This liner closes the rear of an oven door 585 x 516 mm and carries a floating glass pane on four M6 shoulder screws, whose springs press on it with 72 N each, and 139 N at the end of their travel. Seen from the front and measured from the door's centre, those screws stand at 120 mm to each side, 227 up and 226 down, each pair on a welded channel 400 mm long; the frame has pilot holes for 3.5 mm screws at x ±281.5, z ±46, ±138, ±230, and at x ±86, ±258, z ±247, which stray by up to 0.7 mm. A 17 mm latch sleeve at 269.5 left, 21 up, and a 10 mm pin level with the centre below it stray by up to 1.4 mm; the view through a 405 x 334 mm front pane stays clear, a light strip 10 mm wide at 212.5 right is shaded from the hot glass, and 1,500 liners are needed a year.

The frame is welded and never quite true, so the liner must drop on without filing. I give the frame's 20 screws 5 mm holes, which allow 0.75 mm each way, and the latch sleeve and pin holes of 20 and 13 mm, which allow 1.5 mm.

It is a flat blank of 1.2 mm steel DC01, laser cut and powder coated, 583 x 514 mm, so it stays 1 mm inside the door's edges. The opening matches the front pane at 405 x 334 mm, with 20 mm corners. Its edge lies 202.5 mm from the centre, which leaves the light strip covered.

The shoulder screws pass 6.2 mm holes into nuts on the two channels, which spread the spring load. I estimate 60 MPa in the sheet with the door shut, and 116 MPa at the end of the springs' travel, against a yield near 200 MPa. This depends on how the liner rests on the frame, so it is still to be tested.

The part in CadQuery (millimetres):

```python
"""Door liner."""

import cadquery as cq

HEIGHT = 516
DOOR_W = 585
TOP, RIGHT = HEIGHT / 2, DOOR_W / 2
SHEET = 1.2
EDGE = 11
WINDOW_W, WINDOW_H, WINDOW_R, LAP = 381, 310, 20, 12
LINER_SCREWS = [(u * (RIGHT - EDGE), z) for u in (-1, 1) for z in range(-230, 231, 92)] + [(x, v * (TOP - EDGE)) for v in (-1, 1) for x in (-258, -86, 86, 258)]
LINER_CLEAR, LINER_PLAY = 5, 3  # the liner drops on over all that the welded door strays
GUIDE_X = 120
GUIDE_Z = 227
PANE_PLAY = 1
GUIDES = [(u * GUIDE_X, z) for z in (PANE_PLAY - GUIDE_Z, GUIDE_Z) for u in (-1, 1)]
LATCH_X, LATCH_Z = -269.5, 21
SLEEVE_SPIGOT = 17
STOP_D, STOP_R = 10, 21


def rounded_sheet(width, height, radius):
    return cq.Workplane("XY").rect(width, height).extrude(SHEET).edges("|Z").fillet(radius)


liner = rounded_sheet(DOOR_W - 2, HEIGHT - 2, 2).cut(
    rounded_sheet(WINDOW_W + 2 * LAP, WINDOW_H + 2 * LAP, WINDOW_R)
)
for points, d in (
    (LINER_SCREWS, LINER_CLEAR),
    (GUIDES, 6.2),
    ([(LATCH_X, LATCH_Z)], SLEEVE_SPIGOT + LINER_PLAY),
    ([(LATCH_X, LATCH_Z - STOP_R)], STOP_D + LINER_PLAY),
):
    liner = liner.cut(cq.Workplane("XY").pushPoints(points).circle(d / 2).extrude(SHEET))

result = liner
```
